Cables pass through the centre of a robot's greased forearm gear. The part described here keeps that grease out of the cable passage.

Datum: the inner face of a fixed aluminium cover, 10 mm thick, with a 66 mm bore.
- A 65 × 80 × 8 mm shaft seal sits in the turning gear, from 8.5 to 16.5 mm inside the datum. The cover, with this part and its liner in it, is pushed into the seal at assembly.
- Beyond the seal the gear's bore is 66 mm.
- A plastic liner, 60.6 mm outside, passes through this part. It hooks over the inner end, 28.65 mm from the cover's outer face. The hook is 62.2 mm across and slopes down to 60.6 mm ahead of the tube.
- The gear turns ±155° at up to 430°/s.
- Grease presses from the gear side, and the cover may run 40 K above room temperature.

Quantity: 400 a year.

A seal lip would wear a groove in the aluminium cover's own metal, so it gets a C45 tube with an induction-hardened, ground track of 65 mm.

The seat is 66.08 mm, 0.08 mm tight in the cover. At 40 K of warming the aluminium grows about 0.03 mm more than the steel, which leaves 0.05 mm of grip. A 70 mm collar, 2 mm thick, bears on the cover's inner face, so grease pressure pushes the tube home.

The track runs to 14.5 mm inside the datum, past the seal's lip. A 65 mm seal wants a lead-in from about 61 mm, and the liner's sloped hook, which enters first, gives the start of it. The tube's last 4 mm, which taper to 63 mm, then open the lip as the cover goes on. That end also clears the gear's 66 mm bore.

A 61 mm bore gives the liner 0.4 mm of play and leaves a 2 mm wall under the track. At 28.5 mm overall, the flat inner end, its edges broken by only 0.2 mm, catches the liner's hook.

The model, in CadQuery:

```python
"""J4 seal tube. Its axis is z. The datum, the cover's inner face, lies at z = 129.5, and +z leads into the gear."""

import math
import cadquery as cq

HOT_PRESS = 0.08
GASKET = 0.5

J4_BACK = 130
J4_GEAR_START = 138
J4_BORE = 66
J4_INNER_SEAL = (65, 80, 8)
J4_LID_T = 10
J4_LID_FACE = J4_BACK - GASKET
J4_LID_X = J4_LID_FACE - J4_LID_T


def seal_tube(start, seat, collar, track, track_end, end, chamfer=0.2):
    """An inner seal's lip runs on its hardened track. It is pressed in from the gear room up to its collar, so that grease pushes it home."""
    c = chamfer
    bore_r = (track - 4) / 2
    seat_r = (seat + HOT_PRESS) / 2
    collar_r = (seat + 4) / 2
    track_r = track / 2
    tip_r = track_r - 1
    taper = math.hypot(track_r - tip_r, end - track_end)
    half_section = [
        (bore_r + c, start),
        (seat_r - c, start),
        (seat_r, start + c),
        (seat_r, collar),
        (collar_r - c, collar),
        (collar_r, collar + c),
        (collar_r, collar + 2 - c),
        (collar_r - c, collar + 2),
        (track_r, collar + 2),
        (track_r, track_end),
        (tip_r + c * (track_r - tip_r) / taper, end - c * (end - track_end) / taper),
        (tip_r - c, end),
        (bore_r + c, end),
        (bore_r, end - c),
        (bore_r, start + c),
    ]
    return cq.Workplane("XZ").polyline(half_section).close().revolve(360, (0, 0), (0, 1))


result = seal_tube(J4_LID_X, J4_BORE, J4_LID_FACE, J4_INNER_SEAL[0], J4_GEAR_START + 6, J4_GEAR_START + 10)
```
